Each of the rover's swing arms rocks through 16° on a fixed pin beside the body. Take the outer face of the body's side wall as zero, outward positive.

The wall is 2 mm thick with a 12.3 mm hole. Right behind it is the end of an aluminium rail with an M6 thread in its core. Outside, a carrier plate lies from 37 to 43 mm, with a 12 mm hole; an M6 screw with a heavy washer closes the joint there. Between wall and carrier the arm runs on two plastic bushes for a 16 mm pin, 21 mm apart between their middles.

The pin has to stand firmly by itself before the arm and the carrier go on. A struck, loaded wheel tilts the arm on it with about 35 N m. It sees rain and grit, and gets no grease. Eight a year.

Unlubricated plastic bushes want a smooth journal that doesn't rust, so the pin is turned from 303 stainless steel, to 15.94 mm over the 37 mm between wall and carrier.

The 35 N m becomes about 0.95 kN at each end of the pin. At the nearest bush, 8 mm in, that bends it with 7.6 N m, or 19 MPa. There is room for a hole through the middle, and the hole solves the assembly. A headless M6 stud, locked in the inner thread, is driven into the rail by a key through the 5 mm bore, and draws the pin's shoulder against the wall.

Spigots of 11.96 mm enter both plates. Each is 0.4 mm shorter than its plate is thick, so the screws clamp wall and carrier on the shoulders. Both ends are threaded M6, 15 mm deep.

The model, in CadQuery:

```python
"""Pivot pin. A stud, locked in it and driven through its bore, draws it against the side wall at z = 0, so that it stands before its leg goes on."""

import cadquery as cq

SHEET = 2
PLATE = 6
BODY_Y = 205
PIVOT_D = 16
PIN_SPIGOT_D = 12
CARRIER_Y = 242

CARRIER_DEEP = CARRIER_Y - BODY_Y
PIN_ENDS = (0.4 - SHEET, CARRIER_DEEP + PLATE - 0.4)
PIN_THREAD = 15

d, spigot, (start, end) = PIVOT_D - 0.06, PIN_SPIGOT_D - 0.04, PIN_ENDS

spigots = (
    cq.Workplane("XY", origin=(0, 0, start))
    .circle(spigot / 2)
    .extrude(end - start)
    .faces("<Z").edges().chamfer(0.4)
    .faces(">Z").edges().chamfer(0.5)
)

pin = (
    cq.Workplane("XY")
    .circle(d / 2)
    .extrude(CARRIER_DEEP)
    .faces("<Z or >Z").edges().chamfer(0.4)
    .union(spigots)
    .faces(">Z").workplane(origin=(0, 0, 0)).cboreHole(5, 6, PIN_THREAD)
    .faces("<Z").workplane(origin=(0, 0, 0)).hole(6, PIN_THREAD)
)

result = pin
```
